The length of an accelerator push rod is set by hand in the car: a slit brass collet grips a 10 mm inner rod when this part is tightened. The collet sits in the end of a grip body that has an M22 × 1 outside thread, 43 mm long. Taking the end of that thread as zero, the collet's free end narrows from 11.5 to 10.5 mm diameter between 3.6 and 5.6 mm ahead. The rod carries 175 N and must not slip at a hand torque of about 3 Nm, nor may the collet stay stuck when the part is undone. Sixty a year, handled with cold or gloved fingers.

This is a long sleeve nut with a cone inside. The cone slopes 14° to the axis, to match the collet. Its tangent of 0.25 is well above greased friction of about 0.1, so the collet lets go when the nut is undone. At 3 Nm the grip is estimated at 850 N, nearly five times the load; that is still to be tested.

The nut is 55 mm long and 26 mm across, enough for a gloved hand, and knurled. Its thread runs in 43.6 mm and so covers all but 1 mm of the body's thread, with 2 mm of wall outside. Past the cone, a 10.5 mm bore clears the rod by 0.25 mm a side, and the nose tapers to 16 mm.

It is turned, bored and tapped from 6061-T6 bar, then anodised.

The part in FreeCAD (millimetres):

```python
"""Collet nut. The front knurled grip: its greased cone and the body's shut the collet on the inner rod, which then holds about 850 N at 3 Nm.
z = 0 is the nut's open end; with the collet shut, the body's thread ends at z = 42.4."""

import FreeCAD as App
import Part
from FreeCAD import Vector

GRIP_D = 26
NUT_S = 186
NUT_L = 55
NUT_NOSE = 7
COLLET_THREAD = 22
COLLET_S = 226
COLLET_TIP = 10.5
COLLET_L = 8
SEAT_CONE = (11.7, 2.4)


def half_section(*corners):
    """A section to revolve about Z, from corners (diameter, z) or (diameter, z, chamfer)."""
    points, ring = [Vector(c[0] / 2, 0, c[1]) for c in corners], []
    for k, (corner, p) in enumerate(zip(corners, points)):
        beside = (points[k - 1], points[(k + 1) % len(points)])
        ring += [p + (q - p).normalize() * corner[2] for q in beside] if len(corner) > 2 else [p]
    return Part.Face(Part.makePolygon(ring + ring[:1]))


NUT_FLOOR = COLLET_S + COLLET_L - NUT_S - SEAT_CONE[1]
NUT_TAP = NUT_FLOOR - 2

section = half_section((COLLET_THREAD, 0), (GRIP_D, 0, 1), (GRIP_D, NUT_L - NUT_NOSE), (16, NUT_L), (COLLET_TIP, NUT_L), (COLLET_TIP, NUT_FLOOR + SEAT_CONE[1]),
                       (SEAT_CONE[0], NUT_FLOOR), (COLLET_THREAD - 1, NUT_FLOOR), (COLLET_THREAD - 1, NUT_TAP), (COLLET_THREAD, NUT_TAP))

result = section.revolve(Vector(0, 0, 0), Vector(0, 0, 1), 360)
Part.show(result)
```
